The frame carries a pool cleaner's filter mesh, a 0.3 mm woven PP cloth fixed under it. Water rises through it at 4 m³/h and tends to lift it. Owners take it out wet. 30,000 a year.

Datum: rear axle's middle; y toward the tail, z from the floor (mm).

- Seat: top at z 52, 1.8 wide. Half its centre line (x, y), mirrored: 0,−266; 18,−266; 18,−275; 46,−270; 66,−262; 84,−246; 97,−222; 106,−188; 111,−160; 104,−160; 104,−80; 89,−80; 89,−18; 77,−18; 77,18; 89,18; 89,65; 74,74; 39,79; 0,80.
- Inner seats: round a box, 95.6 x 160.6, corner radius 25.8, at 0,−96; round a socket, Ø15.4, at 14,−250. The socket itself is about Ø9 and rises to z 88.
- Twelve ribs of the tray stand 0.4 outside the seat's outer edge, up to z 64, and keep the frame in place.
- Ribs of shell and box press down over the seat at z 60.
- It must fit one way only.

The frame must press the mesh on the seat all the way round, so a band stands directly over the seat and rises to z 60, where the ribs bear. Their push goes straight down and does not bend the frame. The band is 1.8 thick at its top, with 2° of draft, and also stiffens a frame some 355 long.

Below it lies a plate 3.2 thick, with a rim 8 wide. One bar along the middle and six across, each 6 wide, support the mesh and leave the rest open. A frame that is turned round does not go in, as its broad end meets the wheel wells. The hole for the socket is off centre, to stop one that is turned over: the socket then comes at −14,−250 on the frame. In an open window there, only the cloth would hold it off, and a hard push would tear the cloth and let the frame in. So the foremost bar across lies at y −250, for the socket to meet.

The frame is PP, so that the PP cloth welds to it. It is injection moulded bare, with its shrinkage allowed for: at about 1.5% it shrinks some 5 mm in length, which would pucker a mesh that was moulded in.

CAD program (FreeCAD, mm):

```python
"""Filter frame. Its z counts from the top of the seat, 52 above the floor; x and y count from the rear axle's middle."""

import FreeCAD as App
import Part
from FreeCAD import Vector
from math import radians, tan

DRAFT = 1.0
STATIONS = [  # nose to tail: rim x, y
    (0, -283),
    (25, -281.5),
    (48, -277.5),
    (70, -268),
    (89.5, -251),
    (103.5, -225),
    (113, -189),
    (120, -148),
    (124, -108),
    (126, -76),
    (128, -50),
    (129.5, -25),
    (129.5, 0),
    (124.5, 23),
    (115, 45),
    (100, 66),
    (76, 81),
    (40, 86.5),
    (0, 87)]
BOX_Y = -96
FILTER_Z, FILTER_T, MESH_T, BAND_TOP, FILTER_RIM = 52, 3.5, 0.3, 60, 8
SEAT_INSET, SEAT_T, BOX_PLAY = 7.3, 1.8, (2, 5)  # the seat's middle from the rim; the room beside the box and at its ends
BAYS = [(104, -160, -60), (89, -80.5, 110), (77, -18.5, 18.5)]  # x, from y, to y: the seat stands clear of flank, wheel well and pillar
NOSE_BAY_W, NOSE_BAY_Y, KEY_D = 36, -266, 15.4
FILTER_BARS, FILTER_BAR = (-250, -212, -140, -96, -45, 38), 6  # y, width; the first meets the castor's socket if the frame is turned over
NOSE_Y = -254
SWIVEL_X = 14
LEAD = 4
SWIVEL_AT = (SWIVEL_X, NOSE_Y + LEAD)
BOX_W = 84
BOX_L = 143
BOX_R = 20
BOX_T = 3.5
LID_Z = 86.5


def slope(angle):
    return tan(radians(angle))


def pad(width, length, radius, z0, z1, at, draft):
    """A round-cornered block that has its sizes at z0 and narrows toward z1 by its draft."""
    x, y = width / 2 - radius, length / 2 - radius

    def outline(r, z):
        corners = [(x, y, 0), (-x, y, 90), (-x, -y, 180), (x, -y, 270)]
        arcs = [Part.makeCircle(r, Vector(at[0] + cx, at[1] + cy, z), Vector(0, 0, 1), a, a + 90) for cx, cy, a in corners]
        edges = []
        for arc, following in zip(arcs, arcs[1:] + arcs[:1]):
            edges += [arc, Part.makeLine(arc.Vertexes[-1].Point, following.Vertexes[0].Point)]
        return Part.Wire(edges)

    return Part.makeLoft([outline(radius, z0), outline(radius - abs(z1 - z0) * slope(draft), z1)], True, True)


def post(d, z0, z1, at, draft):
    """A round post or core pin of diameter d at its tip z1, growing toward its root z0 by its draft."""
    height, base, axis = abs(z1 - z0), Vector(at[0], at[1], z0), Vector(0, 0, z1 - z0)
    if not draft:
        return Part.makeCylinder(d / 2, height, base, axis)
    return Part.makeCone(d / 2 + height * slope(draft), d / 2, height, base, axis)


AROUND = [*range(len(STATIONS)), *range(len(STATIONS) - 2, 0, -1)]


def round_about(half):
    """Points from nose to tail on one side, continued along the other."""
    return [Vector(half[k].x if n < len(half) else -half[k].x, half[k].y, half[k].z) for n, k in enumerate(AROUND)]


def ring(half):
    points = round_about(half)
    curve = Part.BSplineCurve()
    curve.interpolate(Points=points, PeriodicFlag=True, Parameters=[float(n) for n in range(len(points) + 1)])
    return curve


def along(half):
    """The ring's direction at each station."""
    p = round_about(half)
    return [((p[k + 1] - p[k - 1]) * 8 - p[k + 2] + p[k - 2]).normalize() for k in range(len(half))]


def rim(inset, z):
    """The shell's outline in plan, drawn in by inset, at height z."""
    plan = [Vector(x, y, 0) for x, y in STATIONS]
    return [p + Vector(-t.y * inset, t.x * inset, z) for p, t in zip(plan, along(plan))]


def spans(half):
    """A ring as Bezier edges, one for each span between two stations."""
    curve = ring(half)
    knots = [curve.getD1(float(k)) for k in range(len(AROUND))]
    edges = []
    for (p, dp), (q, dq) in zip(knots, knots[1:] + knots[:1]):
        span = Part.BezierCurve()
        span.setPoles([p, p + dp * (1 / 3), q - dq * (1 / 3), q])
        edges.append(span.toShape())
    return edges


def skinned(first, last):
    """A solid that is flat at both ends. Its side runs from its first ring to its last."""
    first, last = spans(first), spans(last)
    sides = [Part.makeRuledSurface(a, b) for a, b in zip(first, last)]
    ends = [Part.Face(Part.Wire(row)) for row in (first, last)]
    return Part.makeSolid(Part.Shell(sides + ends))


def filter_bays(grow, z0, z1, draft):
    """What the filter leaves out, as far as the seat's middle, less grow: the bays, the box's well, and the castor's socket, which keys it."""
    box = BOX_T - round((LID_Z - FILTER_Z) * slope(DRAFT), 1) + SEAT_T / 2
    bays = [(80, y1 - y0, 4, (side * (x + 40), (y0 + y1) / 2)) for x, y0, y1 in BAYS for side in (-1, 1)]
    bays += [(NOSE_BAY_W, 40, 4, (0, NOSE_BAY_Y - 20)), (BOX_W + 2 * (box + BOX_PLAY[0]), BOX_L + 2 * (box + BOX_PLAY[1]), BOX_R + box + BOX_PLAY[0], (0, BOX_Y))]
    key = post(KEY_D - 2 * grow - 2 * abs(z1 - z0) * slope(draft), z0, z1, SWIVEL_AT, draft)
    return [pad(width - 2 * grow, length - 2 * grow, radius - grow, z0, z1, at, draft) for width, length, radius, at in bays] + [key]


def seat_wall(top, bottom, outer, inner, taper):
    """A drafted wall along the filter's edges, from outer to inner beyond the seat's middle."""
    def form(grow, draft, over):
        lean = (top - bottom + 2 * over) * slope(draft)
        within = skinned(rim(SEAT_INSET - grow - lean, bottom - over), rim(SEAT_INSET - grow, top + over))
        return within.cut(filter_bays(grow, top + over + 1, bottom - over - 1, draft))

    return form(outer, taper, 0).cut(form(inner, -taper, 0.5))


def filter_outline(inset, z0, z1):
    """The filter's plan, drawn in from the outer edge of its seat, as a plate from z0 to z1."""
    grow = SEAT_T / 2 - inset
    plan = Part.Face(Part.Wire([ring(rim(SEAT_INSET - grow, z0)).toShape()]))
    return plan.extrude(Vector(0, 0, z1 - z0)).cut(filter_bays(grow, z0 - 1, z1 + 1, 0))


def make_filter_frame():
    """Shell and box bear on the bands that stand over its seat."""
    z0, height = MESH_T - 2, FILTER_T - MESH_T + 4
    bars = [Part.makeBox(FILTER_BAR, 600, height, Vector(-FILTER_BAR / 2, -300, z0))]
    bars += [Part.makeBox(300, FILTER_BAR, height, Vector(-150, y - FILTER_BAR / 2, z0)) for y in FILTER_BARS]
    windows = filter_outline(FILTER_RIM, MESH_T - 1, FILTER_T + 1).cut(bars)
    frame = filter_outline(0, MESH_T, FILTER_T).cut(windows)
    wall = seat_wall(BAND_TOP - FILTER_Z, FILTER_T - 0.5, SEAT_T / 2 - 0.4, -SEAT_T / 2 - 0.4, 2)
    return frame.fuse(wall).removeSplitter()


result = make_filter_frame()
Part.show(result)
```
